One type label is to serve all three sizes of a small air-driven slide. It comes blank and is marked later with type and pressure. With 1,500 slides of each size a year, that makes 4,500.

It goes on the side of the anodised aluminium body. The smallest body sets the room: a flat area 20.7 mm long, between a screw counterbore and an air port, and 7.9 mm high, between the rounded lower edge and a switch groove. It mustn't cover any of these. Slides stand side by side with as little as 2 mm between them, and people wipe them down with oily cloths. It should stay on for the life of the slide.

The flat area on the smallest body is 20.7 × 7.9 mm, so the label is 20 × 7 mm. That leaves 0.7 mm in length and 0.9 mm in height for placing it by hand, and one size fits all three slides.

Self-adhesive polyester film withstands oil and wiping, where paper would soak and tear. It is 0.1 mm thick, which takes next to nothing from the 2 mm gap between slides. Die cutting gives the outline in one stroke, including 0.5 mm corner radii. Sharp corners would lift first under a cloth. The face stays plain white for marking.

The model, in OpenSCAD:

```openscad
// Label.

$fn = 96;

label = [20, 7, 0.1];
label_r = 0.5;

linear_extrude(label[2])
    offset(r = label_r)
        square([label[0] - 2 * label_r, label[1] - 2 * label_r], center = true);
```
